Four of these slide in the slots of a pump rotor and divide its chamber into cells, without oil and without springs. The rotor is 43.94 mm in diameter and turns at 2,800 rpm, 3 mm off the centre of a 50 mm iron bore. Its slots are 3.00 mm wide, open at both ends, with their floor 8 mm from the rotor's axis; a groove joins the room under each vane to the cell ahead. The end walls of the chamber are 30.00 mm apart, and end play should stay below 0.1 mm. The cell behind a vane may be 85 kPa below the one ahead, or 37 kPa above it. Dry air only; 12,000 a year, plus spares.

It must rub on iron without oil, so it is graphite, which leaves its own lubricating film. The plate is milled and then ground to 2.95 mm, for 0.05 mm of play in the slot, and to 29.93 mm long.

The height of 13.5 mm leaves about 0.5 mm under the vane when it is fully in. Fully out, it stands 6 mm clear and 7.5 mm stays held. 85 kPa on that 6 mm bends it with about 1 MPa, little for graphite.

The tip has a 1 mm land on the leading side and a 30° bevel behind it. Pressure from the cell ahead also acts under the vane, so a vacuum behind presses the tip onto the bore. In the opposite case 37 kPa on the 58 mm² bevel pushes inward with 2.1 N. The vane weighs about 2.1 g and is thrown out with at least 2.7 N, so it stays on the bore.

The part in CadQuery (millimetres):

```python
"""Vane."""

import math
import cadquery as cq

HEAD_L = 30
REAR_GAP, FRONT_GAP = 0.03, 0.04  # the rotor grows toward the cover as it warms
ROTOR_L = HEAD_L - REAR_GAP - FRONT_GAP
VANE_SLOT = 3
VANE_T, VANE_H, VANE_LAND, VANE_BEVEL = VANE_SLOT - 0.05, 13.5, 1, 30

fall = (VANE_T - VANE_LAND) * math.tan(math.radians(VANE_BEVEL))
result = (
    cq.Workplane("XY")
    .polyline([
        (-VANE_H, -VANE_T / 2),
        (-fall, -VANE_T / 2),
        (0, VANE_T / 2 - VANE_LAND),
        (0, VANE_T / 2),
        (-VANE_H, VANE_T / 2),
    ])
    .close()
    .extrude(ROTOR_L / 2, both=True)
)
```
